A robot's take-out tool has a coupling plate below and a slotted rail above. This part joins them. Datum: on the coupling plate's top face, midway between its four M4 threads, y along the rail.
- Coupling plate: reaches from y −44 to +40. M4 threads at x ±14.5, y ±31; two 4 mm dowels at x 0, y ±31, standing 5.5 mm proud.
- Rail: 20 mm wide, extruded, underside at 6 mm height. It has M4 clearance holes at y ±17, whose screws reach 5.8 mm below its underside, and M3 threads in its underside at x ±3.5, y ±48.
- Beside the rail, nothing may stand higher than 14 mm, screw heads included, because slides pass there.
- Load: 31 N up or down on the rail at y ±95.
- Light, since the robot carries it. Dry factory air. Ten a year.

Ten plates a year with accurate holes on both faces means milling, from 6061, anodised. The plate is 50 x 104 x 7 mm. The length lets the M3 screws at y ±48 enter from below, past the ends of the coupling plate. With 31 N at y 95, levering on the rail screw at y 17, each end pair holds 31 x 78/31 = 78 N.

A groove 1 mm deep and 20.3 mm wide keeps the rail straight and sets its underside at 6 mm. The M4 threads for the rail sit in full metal, 6 mm deep. The coupling screws' heads stand beside the groove and reach 11 mm, under the 14 mm limit.

The dowel holes are reamed to 4.03 mm, so the plate drops over its dowels. Pockets 4.5 mm deep from below take out about a third of the metal. They leave a 2.5 mm skin, 1.5 mm under the groove, and solid lands round every screw.

The model, in FreeCAD:

```python
"""Base plate."""

import FreeCAD as App
import Part
from FreeCAD import Vector

SIDES = (1, -1)
CLEAR = {2.5: 2.7, 3: 3.4, 4: 4.5}  # clearance drills
RAIL_PLAY = 0.3  # play against the extruded faces of a rail
EASE = 0.03
PLATE_SCREWS = (29, 62)
PLATE_DOWEL_D = 4
PLATE_DOWELS = [(0, s * PLATE_SCREWS[1] / 2) for s in SIDES]  # under the rail
BASE_W, BASE_L, BASE_T = 50, 104, 7
SEAT_DEPTH = 1  # the groove that the rail lies in
BASE_POCKET, BASE_POCKET_X = (17, 52, 4.5), 14.5
BASE_END_POCKET, BASE_END_POCKETS = (15, 14, 4.5), (31, 86)
BASE_MID_POCKET = (16, 24, 4.5)
POCKET_R = 3.5
RAIL_W = 20
CORE_PITCH = 7
RAIL_SCREW_Y = 17
ANCHOR_Y, ANCHOR_SPOT = 48, (6, 0.5)  # four more screws hold the rail from below, at the ends of the base plate
ANCHOR_SCREWS = [(i * CORE_PITCH / 2, j * ANCHOR_Y) for j in SIDES for i in SIDES]  # between the bores that run along inside the rail, CORE_PITCH apart
EDGE_R = 0.5


def box(width, length, height, x=0, y=0, z=0):
    """A box that stands centred on (x, y, z)."""
    return Part.makeBox(width, length, height, Vector(x - width / 2, y - length / 2, z))


def upright_edges(shape):
    """The vertical edges of a box."""
    return [e for e in shape.Edges if e.BoundBox.ZLength > 1]


def grid(dx, dy):
    """The corners of a dx by dy rectangle around the origin."""
    return [(i * dx / 2, j * dy / 2) for i in SIDES for j in SIDES]


def pockets(size, places):
    """Lightening pockets, up from the underside."""
    blocks = [box(*size, x, y) for x, y in places]
    return [b.makeFillet(POCKET_R, upright_edges(b)) for b in blocks]


def holes(diameter, places, depth=BASE_T):
    """Round holes, up from the underside."""
    return [Part.makeCylinder(diameter / 2, depth, Vector(x, y, 0)) for x, y in places]


plate = box(BASE_W, BASE_L, BASE_T)
plate = plate.makeChamfer(EDGE_R, upright_edges(plate))

cuts = [box(RAIL_W + RAIL_PLAY, BASE_L, SEAT_DEPTH, z=BASE_T - SEAT_DEPTH)]
cuts += pockets(BASE_POCKET, [(s * BASE_POCKET_X, 0) for s in SIDES])
cuts += pockets(BASE_END_POCKET, grid(*BASE_END_POCKETS))
cuts += pockets(BASE_MID_POCKET, [(0, 0)])
cuts += holes(CLEAR[4], grid(*PLATE_SCREWS))
cuts += holes(4, [(0, s * RAIL_SCREW_Y) for s in SIDES])
cuts += holes(CLEAR[3], ANCHOR_SCREWS)
cuts += holes(ANCHOR_SPOT[0], ANCHOR_SCREWS, ANCHOR_SPOT[1])
cuts += holes(PLATE_DOWEL_D + EASE, PLATE_DOWELS)

for tool in cuts:
    plate = plate.cut(tool)

result = plate.removeSplitter()
Part.show(result)
```
